A robot joint slides into its housing as one cartridge. Design the body that holds bearing, gear and motor together and bolts to the housing. Need: 80 a year, two per machine.

Datum: the outer face, 1 mm from the next link; depths run inward.

- Housing: 148 mm outside, bore 124, mouth at depth 20, twelve M5 threads on a 136 mm circle.
- Bearing's outer ring: 124 mm x 15, flush with the datum, held by sixteen M4 on a 114 mm circle that enter from outside and reach 8 mm past the ring.
- Gear's fixed ring: 110 mm, depth 46 to 60, held by sixteen M5 on a 100 mm circle that enter from the motor's side and reach 11 mm past it.
- A thin gear cup, about 82 mm across, flexes inside.
- Motor support: 110 mm pilot behind the gear ring, with six radial M4 threads at depth 70.5.
- Torque 715 N m, tilt 360 N m.
- The motor's heat must reach the housing.

Everything here is round and on one axis, and heat has to cross it, so the case is turned from 6061-T6 bar.

A 31 mm thick web separates the seats of bearing and gear ring. The M4 threads enter it from the front and the M5 threads from behind; their drilled holes, 11.6 and 14.9 mm deep, don't reach each other's depth. Its 85.3 mm bore leaves the cup room to flex.

The 148 mm collar rests on the housing's mouth. Its eighteen M5 heads are sunk 10 mm, which leaves 10 mm to clamp. The screws are tightened to 8 kN at most. The pressure under the heads is then about 240 N/mm², within the alloy's yield. But tightening by torque spreads the preload by a factor of about 1.6, so that a screw may pull with only 5 kN. Even then friction holds 18 x 5 x 0.12 x 68 = 734 N m, above the 715 asked. Twelve screws would hold only 490 N m, 225 short; with 8 kN as their least they would hold 783 N m, but the pressure could reach 390 N/mm², beyond yield. The housing's designer is therefore asked for eighteen M5 threads, 20° apart on the same 136 mm circle, in place of the twelve. No case should be made before that is agreed: only six of the twelve threads lie behind its holes, and six screws may hold only 245 N m.

Only the first 8 mm behind the collar fit the housing closely, at 123.94 mm, so the cartridge doesn't jam. Behind, a skirt with a 6 mm wall takes the motor's pilot, its countersunk radial screws and its heat.

CAD program (build123d, mm):

```python
"""Large gear case. It seats the crossed roller bearing, the circular spline and the stator support, whose heat its skirt takes to the housing."""

import math
from types import SimpleNamespace
from build123d import *

SPIGOT_SLIP = 0.06  # off the diameter of a spigot in a machined bore
PRESS, LIGHT_PRESS = 0.012, 0.008  # on the diameter of a bearing's journal, ground to k5: above 18, and up to 18
FLOAT = 0.012  # off the diameter of a journal on which a bearing floats, ground to g5
LEAD = 0.6  # lead-in chamfer
PITCH = {3: 0.5, 4: 0.7, 5: 0.8, 6: 1, 8: 1.25, 10: 1.5, 12: 1.75}
TAP_DRILL = {3: 2.5, 4: 3.3, 5: 4.2, 6: 5, 8: 6.8, 10: 8.5, 12: 10.2}
CLEAR = {3: 3.4, 4: 4.5, 5: 5.5, 6: 6.6, 8: 9, 10: 11, 12: 13.5}
COUNTERBORE = {3: 6.2, 4: 7.6, 5: 9.2, 6: 10.6, 8: 14}
SUNK_HEAD = 2.24  # ISO 10642: head diameter in thread diameters
POST_H = 6
RING_T = 2.5


def joint_size(**sizes):
    """One size of joint. Its z = 0 is the gear case's outer face; the output looks to +z and the housing's branch to +x."""
    j = SimpleNamespace(**sizes)
    j.mouth = j.barrel - j.collar
    j.cup_z = -j.bearing_w
    j.spline_back = j.cup_z - j.cup_l
    j.spline_front = j.spline_back + j.spline_w
    j.wall_back = j.spline_back - j.front_wall
    j.stack_front = j.wall_back - 1 - j.winding
    j.stack_back = j.stack_front - j.stack
    j.brake_front = j.stack_back - j.winding - 2
    j.brake_back = j.brake_front - j.brake_t
    j.shaft_end = j.brake_back - 0.5 - RING_T
    j.board_z = j.brake_back - POST_H
    j.shaft_d, j.tube_d = j.main_bearing[0], j.inner_bearing[0]
    j.lead_r = (j.motor_d + j.gap_d) / 4
    j.way_r = j.lead_r - j.lead / 2 - 0.3
    j.shaft_fit, j.tube_fit = j.shaft_d + (PRESS if j.shaft_d > 18 else LIGHT_PRESS), j.tube_d - FLOAT
    j.cup_depth = j.cup_screw[1] - j.boss_t - j.clamp_t + 1.5
    j.rated = min(j.lasting, math.floor(j.motor_nm * RATIO * EFFICIENCY))
    j.motor_amps = math.ceil(j.peak / (RATIO * EFFICIENCY * j.nm_per_amp))
    return j


RATIO, EFFICIENCY = 100, 0.7
GEAR_N = 16  # screws of a circular spline
LARGE = joint_size(
    name="Large", d=148, wall=5, collar=20, barrel=119, branch=95, n=8,
    seat=124, collar_pcd=136, collar_n=18, collar_screw=(5, 20), spigot=126, rim_n=16, rim_screw=(6, 20),
    bearing_d=124, bearing_w=22, ring_w=15, race_d=96, roller=4, tilt_nm=450, seal=(104, 4), flange_pcd=76, flange_screw=(8, 16), flange_pin=(6, 16, 8), pin_pcd=76,
    gear=32, pitch_d=81.28, spline_d=110, spline_w=14, gear_pcd=100, gear_screw=(5, 25), gear_bite=11, skirt=17,
    cup_l=38, boss_d=54, boss_t=7, pilot=26, cup_pcd=40, cup_screw=(8, 25), cup_pin=(5, 16, 10), cup_pin_pcd=45, clamp_t=5, bore=16,
    main_bearing=(40, 52, 7), inner_bearing=(20, 32, 7), front_wall=14, support_d=114,
    motor_d=100, gap_d=75, rotor_bore=62, stack=38, winding=6, brake_t=16, brake_pcd=107, brake_d=114, disc_d=74,
    board_d=96, board_t=2, board_bore=18, post_pcd=88, post_angle=44, power_at=(30, -21.5), bus_at=(-13, 11.5), motor_at=(32, 12, 6), thermistor_at=(140, 1), cap_sides=(-28, 36),
    bus_lane=17, lead_out=70, wire=3.6, lead=3.6, motor_nm=6, nm_per_amp=0.135, brake_nm=5, brake_watts=12, lasting=281, peak=433, speed=180)
RING_PCD, RING_N, RING_SCREW, RING_GRIP = 114, 16, (4, 16), 8  # the large bearing takes the whole arm's moment: its race lies in line with the gear screws and it has screws of its own
MOTOR_N, MOTOR_SCREW, MOTOR_SCREW_AT, MOTOR_SINK = 6, (4, 12), 10.5, 0.3  # the large motor goes in last, and radial screws hold it in the gear case's skirt, so far behind the circular spline
DOWN = (Align.CENTER, Align.CENTER, Align.MAX)
FLIP = Rot(180, 0, 0)


def half_section(*corners):
    """The section of a turned piece, from corners (radius, z) or (radius, z, chamfer)."""
    points = []
    for before, here, after in zip(corners[-1:] + corners[:-1], corners, corners[1:] + corners[:1]):
        at = Vector(here[:2])
        points += [at + (Vector(other[:2]) - at).normalized() * here[2] for other in (before, after)] if len(here) > 2 else [at]
    return Plane.XZ * Face(Wire.make_polygon(points))


def bolt_circle(pcd, n, z=0, start=0, flip=False):
    return [Rot(0, 0, start + 360 * k / n) * Pos(pcd / 2, 0, z) * (FLIP if flip else Pos()) for k in range(n)]


def sideways(r, z, angle=0):
    return Rot(0, 0, angle) * Pos(r, 0, z) * Rot(0, 90, 0)


def drill(places, d, depth):
    with Locations(*places):
        Cylinder(d / 2, depth, align=DOWN, mode=Mode.SUBTRACT)


def tap(places, m, depth):
    """Blind threads, with the tap drill's run-on."""
    drill(places, m, depth)
    drill(places, TAP_DRILL[m], depth + 3 * PITCH[m])


def counterbore(places, m, head_depth, depth):
    drill(places, COUNTERBORE[m], head_depth)
    drill(places, CLEAR[m], depth)


def countersink(places, m, depth, sunk=0.0):
    drill(places, CLEAR[m], depth)
    r = SUNK_HEAD * m / 2 + sunk + 0.2
    with Locations(*[p * Pos(0, 0, 0.2) for p in places]):
        Cone(m / 4, r, r - m / 4, align=DOWN, mode=Mode.SUBTRACT)


def motor_screws(d):
    """On that diameter, each looking outward."""
    return [sideways(d / 2, LARGE.spline_back - MOTOR_SCREW_AT, 360 * (k + 0.5) / MOTOR_N) for k in range(MOTOR_N)]


def ring_screws(z):
    return bolt_circle(RING_PCD, RING_N, z, 180 / RING_N)


SKIRT_D = LARGE.seat - 2
SKIRT_WALL = (SKIRT_D - LARGE.spline_d) / 2


def collar_grip(j):
    return j.collar_screw[1] - 2 * j.collar_screw[0]


j = LARGE

seat, end, cup = (j.seat - SPIGOT_SLIP) / 2, j.spline_back - j.skirt, j.pitch_d / 2 + 2
with BuildPart() as case:
    revolve(half_section((j.bearing_d / 2, 0, LEAD), (j.d / 2, 0, LEAD), (j.d / 2, -j.collar, LEAD), (seat, -j.collar), (seat, -j.collar - 8), (j.seat / 2 - 1, -j.collar - 11),
                         (j.seat / 2 - 1, end, LEAD), (j.spline_d / 2, end, LEAD), (j.spline_d / 2, j.spline_front), (cup, j.spline_front, LEAD), (cup, -j.ring_w, LEAD), (j.bearing_d / 2, -j.ring_w)), Axis.Z)
    counterbore(bolt_circle(j.collar_pcd, j.collar_n), j.collar_screw[0], j.collar - collar_grip(j), j.collar)  # these screws are tightened to 8 kN at most
    if j is LARGE:
        tap(bolt_circle(j.gear_pcd, GEAR_N, j.spline_front, flip=True), j.gear_screw[0], j.gear_bite + 1.5)
        tap(ring_screws(-j.ring_w), RING_SCREW[0], RING_SCREW[1] - RING_GRIP + 1.5)
        countersink(motor_screws(SKIRT_D), MOTOR_SCREW[0], SKIRT_WALL + 1, MOTOR_SINK)
    else:
        drill(bolt_circle(j.gear_pcd, GEAR_N, -j.ring_w), CLEAR[j.gear_screw[0]], -j.ring_w - j.spline_front)

result = case.part
```
